Four evaporator coils hang side by side in a water tank. A distributor above them shares out the refrigerant through four tubes. If one tube is shorter, its coil gets too much. This is the tube to either of the two middle coils.

- Datum: the distributor's axis, at the level where its outlets seat the tubes.
- Start: 7 mm from the axis in x, pointing straight down.
- End: 36 mm from the axis in y, 243 mm lower, pointing straight down.
- Both ends are brazed into sockets for 6 mm tube, 10 mm deep.
- The tubes to the outer coils are 273 mm long; match them within 2 mm.
- Room in x: coil bends at −13 mm, tank wall at +18 mm. For the other middle coil the tube is turned half round the axis, so there the bends are at +13 mm and the wall at −18 mm.
- Room in y: the outer coil's tube on the same side starts 7 mm from the axis, drops 35 mm, slants out to 108 mm from the axis at 185 mm down, and then drops straight.
- Refrigerant R407C, 22.6 bar at most; water outside.
- 1200 a year.

The direct way down is only about 250 mm, so the tube has to waste some length. It does so by bowing sideways in y, where there is room, and not in x, where coil and wall are close.

From its outlet it drops 55 mm and slants out to 70 mm from the axis. Then it turns back to 36 mm and drops the last 38 mm into its coil. The slants measure 124 and 59 mm. With the corners rounded, the whole is 272 mm long, 1 mm short of the outer tubes.

Soft copper tube of 6 × 0.8 mm bends easily and brazes well. At 22.6 bar its wall carries 2.26 × 6 / 1.6 = 8.5 MPa. All three bends have a radius of 18 mm, so one tool makes them. The straight ends are longer than the 10 mm sockets.

The part in CadQuery (millimetres):

```python
"""Inner feed tube. The origin lies at its upper end, 7 mm in x from the distributor's axis."""

import math
import cadquery as cq

SOCKET_DEEP = 10
COIL_Z = 135
COIL_APART = 72
DISTRIBUTOR_Z = 460
DISTRIBUTOR_L = 32
DISTRIBUTOR_CIRCLE = 14
COIL_INLET_Z, REDUCER_L = COIL_Z + 52, 8
FEED_TUBE_D, FEED_TUBE_WALL, FEED_TUBE_R = 6, 0.8, 18
FEED_FALLS, FEED_BOW = (55, 38), (70, 157)  # straight at top and foot; the inner tubes bow out, so that all four are as long
JET = cq.Vector(DISTRIBUTOR_CIRCLE / 2, 0, SOCKET_DEEP - DISTRIBUTOR_L)


def bent_path(points, radius):
    """A wire through the points, its corners bent to radius."""
    edges, start = [], points[0]
    for before, corner, after in zip(points, points[1:], points[2:]):
        back, ahead = (before - corner).normalized(), (after - corner).normalized()
        half = back.getAngle(ahead) / 2
        setback = radius / math.tan(half)
        bend_start, bend_end = corner + back * setback, corner + ahead * setback
        middle = corner + (back + ahead).normalized() * (radius / math.sin(half) - radius)
        edges.append(cq.Edge.makeLine(start, bend_start))
        edges.append(cq.Edge.makeThreePointArc(bend_start, middle, bend_end))
        start = bend_end
    edges.append(cq.Edge.makeLine(start, points[-1]))
    return cq.Wire.assembleEdges(edges)


def feed_tube_path():
    """From the jet: down, aslant, and down into its coil."""
    top, foot = FEED_FALLS
    end = cq.Vector(0, COIL_APART / 2, COIL_INLET_Z + REDUCER_L - DISTRIBUTOR_Z)
    bow = cq.Vector(0, FEED_BOW[0], JET.z - FEED_BOW[1])
    path = [JET, JET - cq.Vector(0, 0, top), bow, end + cq.Vector(0, 0, foot), end]
    return [point - JET for point in path]


result = (
    cq.Workplane("XY")
    .circle(FEED_TUBE_D / 2)
    .circle(FEED_TUBE_D / 2 - FEED_TUBE_WALL)
    .sweep(bent_path(feed_tube_path(), FEED_TUBE_R))
)
```
